A trailing wheel, 25 mm in diameter and 13.2 mm over its hub, turns on a 4 mm riveted axle in this fork, under the back of a light robot. Heights are measured down from the mounting plate's top: the floor is at 32.25 mm, and twenty 2.5 mm balls circle the swivel axis at 3.0 mm, on a radius of 8.2 mm. A rivet with a 6 mm shoulder passes through the fork, and its 11 mm head faces up at 4.8 mm. The plate is dished round the axis, and the dish's underside lies at 3.1 mm. Screw heads reach down to 2.6 mm, 15.8 mm or more from the axis. The wheel carries 5 N and may be pushed sideways with as much. We build 20,000 a year, for dry rooms.

The fork is drawn from one sheet of 0.8 mm DC01: a round crown of 11.8 mm radius that runs out into two flat legs. The crown's top holds a pressed groove for the balls, of 1.3 mm inside radius, and is case-hardened because they roll on it. It lies 3.7 mm down, so it turns 0.6 mm below the plate's dish, 1.1 mm below the screw heads and 0.3 mm clear of the rivet's head.

The axle sits 19.75 mm down, which puts the wheel on the floor, and 13.5 mm behind the swivel, so that the wheel swings round to follow. This load falls outside the ball ring. The front therefore tips down onto the edge of the rivet's head, which holds it up with 5 x (13.5 - 8.2) / (8.2 + 5.5) = 1.9 N.

The legs are 13.6 mm apart, 0.2 mm clear of the hub on each side. A 5 N side push on one leg at the axle, 16 mm below the crown's top, gives about 5 x 16 / (13 x 0.8² / 6) = 58 MPa.

The part in FreeCAD (millimetres):

```python
"""Caster fork."""

import math
import FreeCAD as App
import Part
from FreeCAD import Vector

TYRE_D = 66
AXLE_Z = TYRE_D / 2
PLAY = 0.2  # of the fork's hole round the rivet's shoulder, on the diameter
BOX_H = 22.5
END_PLAY = 0.1
DECK_Z = AXLE_Z + BOX_H / 2
STANDOFF_L = 12
CASTER_TOP = DECK_Z - STANDOFF_L
STEEL = 0.8
DISH_DEPTH = 2.3
RACE_R = 8.2
RACE_BEND = 1.7
RACE_SLOPE = 32
RACE_HALF = 2.6
GROOVE_HALF = 1.45
BALL_D = 2.5
FORK_R, FORK_GAP, FORK_BLEND, FORK_SKIRT, FORK_TAIL, LEG_R, TRAIL = 11.8, 13.6, 3, 3.5, 13, 3.6, 13.5
ROLLER_D = 25
AXLE_D = 4
KING_SHOULDER_D = 6
RACE_ROUNDING = RACE_BEND * (1 / math.cos(math.radians(RACE_SLOPE)) - 1)
RACE_RISE, GROOVE_DROP = (half * math.tan(math.radians(RACE_SLOPE)) for half in (RACE_HALF, GROOVE_HALF))
BALL_Z = RACE_RISE - RACE_ROUNDING - DISH_DEPTH - STEEL - BALL_D / 2  # from the caster's top
FORK_Z = BALL_Z - BALL_D / 2 + GROOVE_DROP - RACE_ROUNDING
FORK_DROP = CASTER_TOP + FORK_Z - ROLLER_D / 2


def polar(radius, degrees):
    return Vector(0, radius * math.cos(math.radians(degrees)), radius * math.sin(math.radians(degrees)))


def line(start, end):
    return Part.LineSegment(start, end).toShape()


def arc(start, middle, end):
    return Part.Arc(start, middle, end).toShape()


def rounded_line(mid_line, shift):
    """Edges of the mid line with rounded corners, shifted sideways."""
    points = [Vector(x, 0, z) for x, z in mid_line]

    def shifted(point, along):
        return point + Vector(-along.z, 0, along.x).normalize() * shift

    edges = []
    start = shifted(points[0], points[1] - points[0])
    for before, corner, after in zip(points, points[1:], points[2:]):
        u, v = (corner - before).normalize(), (after - corner).normalize()
        half_turn = u.getAngle(v) / 2
        tangent = RACE_BEND * math.tan(half_turn)
        middle = corner + (v - u).normalize() * (RACE_BEND * (1 / math.cos(half_turn) - 1))
        bend_start = shifted(corner - u * tangent, u)
        bend_end = shifted(corner + v * tangent, v)
        edges += [line(start, bend_start), arc(bend_start, shifted(middle, u + v), bend_end)]
        start = bend_end
    edges.append(line(start, shifted(points[-1], points[-1] - points[-2])))
    return edges


def pressed_ring(mid_line):
    """Sheet of even thickness, turned about z through a rounded mid line."""
    top = rounded_line(mid_line, STEEL / 2)
    bottom = rounded_line(mid_line, -STEEL / 2)
    rim = line(top[-1].Vertexes[-1].Point, bottom[-1].Vertexes[-1].Point)
    axis = line(bottom[0].Vertexes[0].Point, top[0].Vertexes[0].Point)
    profile = Part.Face(Part.Wire(top + [rim] + bottom[::-1] + [axis]))
    return profile.revolve(Vector(0, 0, 0), Vector(0, 0, 1), 360)


def fork_block(inset):
    """The drawn fork's outside, or with an inset its inside: a round crown that runs out into two flat legs."""
    radius = FORK_R - inset
    half = FORK_GAP / 2 + STEEL - inset
    blend = FORK_BLEND + inset
    back = inset - 2 * TRAIL

    # the blend's centre lies outside the crown and beside the leg
    centre = Vector(half + blend, -math.sqrt((radius + blend) ** 2 - (half + blend) ** 2), 0)
    to_crown = centre * (-1 / (radius + blend))
    right = [
        centre + to_crown * blend,
        centre + (to_crown + Vector(-1, 0, 0)).normalize() * blend,
        Vector(half, centre.y, 0),
        Vector(half, back, 0),
    ]
    left = [Vector(-p.x, p.y, 0) for p in right]
    plan = Part.Face(Part.Wire([
        arc(left[0], Vector(0, radius, 0), right[0]),
        arc(*right[:3]),
        line(right[2], right[3]),
        line(right[3], left[3]),
        line(left[3], left[2]),
        arc(left[2], left[1], left[0]),
    ]))
    plan.translate(Vector(0, 0, -inset))
    block = plan.extrude(Vector(0, 0, -ROLLER_D))
    # all round the top but for the back edge
    edges = [e for e in block.Edges if e.CenterOfMass.z > -inset - 0.01 and e.CenterOfMass.y > back + 0.01]
    return block.makeFillet(2 * STEEL - inset, edges)


def caster_fork_form():
    """The fork as drawn, before it is trimmed; z = 0 is its top."""
    mid, reach = -STEEL / 2, FORK_R - 2 * STEEL - 0.03
    outside, inside = fork_block(0), fork_block(STEEL)
    race = pressed_ring([(0, mid), (RACE_R - GROOVE_HALF, mid), (RACE_R, mid - GROOVE_DROP), (RACE_R + GROOVE_HALF, mid), (reach, mid)])
    form = outside.cut(inside)
    form = form.cut(Part.makeCylinder(reach, 4 * STEEL, Vector(0, 0, -2 * STEEL)))
    return form.fuse(race).removeSplitter()


form = caster_fork_form()
axle = Vector(0, -TRAIL, -FORK_DROP)
front, rear = (axle + polar(LEG_R, angle) for angle in (-40, 168))
outline = [
    rear,
    Vector(0, -FORK_TAIL, 1),
    Vector(0, FORK_R + 1, 1),
    Vector(0, FORK_R + 1, -FORK_SKIRT),
    Vector(0, 0, -1.7 * FORK_SKIRT),
    front,
]
edges = [line(a, b) for a, b in zip(outline, outline[1:])]
edges.append(arc(front, axle + Vector(0, 0, -LEG_R), rear))
side = Part.Face(Part.Wire(edges))
side.translate(Vector(-FORK_R - 1, 0, 0))
fork = side.extrude(Vector(2 * (FORK_R + 1), 0, 0))
fork = fork.cut(Part.makeCylinder((AXLE_D + END_PLAY) / 2, 2 * (FORK_R + 2), axle - Vector(FORK_R + 2, 0, 0), Vector(1, 0, 0)))
fork = form.common(fork)
fork = fork.cut(Part.makeCylinder((KING_SHOULDER_D + PLAY) / 2, 4 * STEEL, Vector(0, 0, -2 * STEEL)))

result = fork.removeSplitter()
Part.show(result)
```
